- Two of these sit one behind the other on a push rod and release the tool of a milling spindle. One design must serve both places.
- Air: 6 bar on the rear face, up to 3.4 kN per piston. Travel is 10 mm forward, a million times.
- Barrel: hard-anodised aluminium, bore 85 mm. Metal must not rub on it.
- Seal and guide are bought: O-ring 79.5 × 3 mm and a split PTFE ring 85 × 82 × 4 mm.
- Push rod: M16×1.5 male thread, with a 20 mm shoulder behind the front piston and ahead of the rear one. Inside the front piston's hub the thread ends in an undercut 13.6 mm across and 6 mm long, up to the shoulder. Threadlocker holds both pistons and seals their threads.
- Front place: the chamber is 30 mm long, travel included. Its rear wall is the rest stop. Air enters through a 4 mm port in the barrel, 3 mm ahead of that wall, and must also reach a 4 mm side hole in the rod at the same height.
- Six return springs, 12 mm outside, press on the front piston on a 72 mm circle.
- 3,000 a year.

With 3.4 kN on an 85 mm bore, a plain aluminium disc is strong enough. It is turned from 6061-T6 and hard-anodised. The disc is 14 mm thick, with a hub 32 mm across that brings the length to 20 mm and fills the chamber together with the 10 mm of travel. The highest bending stress is at the thread: 6 × 3,280 × 21.2 / (2π × 8 × 20²) = 21 MPa.

The hub faces rearward. It rests on the chamber's wall and keeps the disc 6 mm away, so the 4 mm port stays open and air acts on the face from the start. A 4 mm radial hole in one side of the hub leads air to the rod's undercut, and round it to the rod's side hole, at whatever angle the thread comes tight. It also takes a pin spanner.

The disc is 84.5 mm across, 0.25 mm a side smaller than the bore, so only the PTFE ring in the front groove and the O-ring touch it. The O-ring's groove behind it is 2.65 mm deep measured from the bore, which squeezes the 3 mm cord by 12%.

The part in build123d (millimetres):

```python
"""Piston."""

from typing import NamedTuple
from build123d import *

EDGE = 0.5
DOWN = (0, -1, 0)
BORE = 85
PISTON_T = 14
PISTON_L = 20


class Holes(NamedTuple):
    """A line of a piece's hole table. With a pitch, d and depth are the thread's, and drill is the core hole's depth."""
    name: str
    places: list
    along: tuple
    d: float
    depth: float
    pitch: float = 0
    drill: float = 0
    counterbore: tuple = ()
    countersink: float = 0


def drill(table):
    """Cuts a hole table into the piece that is being built."""
    down = dict(align=(Align.CENTER, Align.CENTER, Align.MAX), mode=Mode.SUBTRACT)
    for h in table:
        with Locations(*[Plane(p, z_dir=-Vector(h.along)) for p in h.places]):
            Cylinder(h.d / 2, h.depth, **down)
            if h.drill > h.depth:
                Cylinder((h.d - h.pitch) / 2, h.drill, **down)
            if h.counterbore:
                Cylinder(h.counterbore[0] / 2, h.counterbore[1], **down)
            if h.countersink:
                Cone(h.d / 2, h.countersink / 2, (h.countersink - h.d) / 2, **down)


class Turned(NamedTuple):
    """A turned shape. Steps are (diameter, to z), or (from diameter, to diameter, to z) for a cone; grooves are (root diameter, from z, to z)."""
    outside: list
    inside: list
    grooves: list = []
    recesses: list = []
    edge: float = EDGE

    def outline(self):
        """(diameter, z) round the half section, rearward along the outside first, with its square edges broken."""
        sides = []
        for steps in (self.outside, self.inside):
            starts = [0, *(step[-1] for step in steps)]
            sides.append([p for z, step in zip(starts, steps) for p in ((step[0], z), (step[-2], step[-1]))])
        points, broken = list(dict.fromkeys(sides[0] + sides[1][::-1])), []
        for before, (d, z), after in zip(points[-1:] + points, points, points[1:] + points[:1]):
            a, b = (Vector((p[0] - d) / 2, p[1] - z) for p in (before, after))
            open_edge = d and ((d, z) in sides[0] or z in (0, self.outside[-1][-1]))
            square = open_edge and abs(a.dot(b)) < 1e-6 and a.cross(b).Z < 0 and min(a.length, b.length) > 1.9 * self.edge
            cuts = [v.normalized() * self.edge for v in (a, b)] if square and self.edge else [Vector()]
            broken += [(round(d + 2 * v.X, 4), round(z + v.Y, 4)) for v in cuts]
        return broken

    def section(self):
        with BuildSketch(Plane.XZ) as half:
            Polygon(*[(d / 2, z) for d, z in self.outline()], align=None)
            for side, grooves in ((Align.MIN, self.grooves), (Align.MAX, self.recesses)):
                for d, start, end in grooves:
                    with Locations((d / 2, start)):
                        Rectangle(d / 2, end - start, align=(side, Align.MIN), mode=Mode.SUBTRACT)
        return half.sketch


PISTON_THREAD, GUIDE_GROOVE, SEAL_GROOVE = (16, 1.5), (BORE - 3, 2, 6), (BORE - 5.3, 8, 12)
PISTON = Turned([(BORE - 0.5, PISTON_T), (32, PISTON_L)], [(PISTON_THREAD[0], PISTON_L)], [GUIDE_GROOVE, SEAL_GROOVE])  # only its guide ring and O-ring touch the bore
PISTON_PORT = Holes("air and spanner hole", [(0, 16, PISTON_L - 3)], DOWN, 4, 10)
shape = PISTON
holes = [PISTON_PORT]
flats = None

with BuildPart() as piece:
    revolve(shape.section(), Axis.Z)
    drill(holes)
    if flats:
        across, start, end = flats
        with Locations((0, 0, start)), PolarLocations(across / 2, 2):
            Box(across, 2 * across, end - start, align=(Align.MIN, Align.CENTER, Align.MIN), mode=Mode.SUBTRACT)

result = piece.part
```
